Carrier tape 0.3 thick runs in a groove 0.7 deep between two rails. Small covers on the rails keep its edges from lifting: one on each rail at the entry, and one on the front rail before the pinch roller. One part should serve all three places.

Sizes in mm, measured from the wall that guides the tape's edge:
- M3 threads in the rail's top: at 5.6 and 13.6 on the rear rail, at 7 and 15 on the front rail.
- Reach over the tape: 2.4 at the rear, 1 at the front.
- At the entry a work plate 1.5 thick lies beside the cover. Its edges are 9.5 from the line of the screws and 20.6 from the wall.
- The pinch roller, 46 in diameter, rests on the tape with its axis 23 from the screw line.
- A guard passes 4 above the rail; the M3 button heads are 1.65 high.
- Tape pull is about 1 N.
- 360 a year.

Both rails ask for the same distance from the cover's edge to its first screw: 5.6 + 2.4 = 8 at the rear and 7 + 1 = 8 at the front. One plate with holes at 8 and 16 from its edge therefore gives both reaches.

It is laser cut from 1.5 stainless sheet, 18 × 21, with corners of 1.5. The tape's 1 N hardly loads it. The thickness brings its top level with the work plate, and with the screw heads it stands 3.15 high, under the guard at 4.

At 18 wide it keeps 0.5 from the work plate. On the front rail it ends 20 from the wall, 0.6 short of that plate. Before the pinch roller its edge comes within 14 of the roller's axis. With no tape in, the roller there is 23 − √(23² − 14²) = 4.8 above the groove's floor and the cover's top 2.2, so 2.6 stays free.

The plate is tumbled after cutting, since a burr would catch the tape, and passivated.

CAD program (CadQuery, mm):

```python
"""Entry cover. y = 0 is its edge over the tape, 2.4 past the wall on the rear rail and 1 past it on the front rail; z = 0 lies on the rail."""

import cadquery as cq

SHEET = 1.5
CLEAR = {3: 3.4, 4: 4.5, 5: 5.5, 6: 6.6}  # ISO 273 clearance holes
ENTRY_COVER = (18, 21)
ENTRY_COVER_HOLES = (8, 16)

result = (
    cq.Workplane("XY")
    .box(ENTRY_COVER[0], ENTRY_COVER[1], SHEET, centered=(True, False, False))
    .edges("|Z")
    .fillet(1.5)
    .cut(
        cq.Workplane("XY")
        .pushPoints([(0, y) for y in ENTRY_COVER_HOLES])
        .circle(CLEAR[3] / 2)
        .extrude(SHEET)
    )
)
```
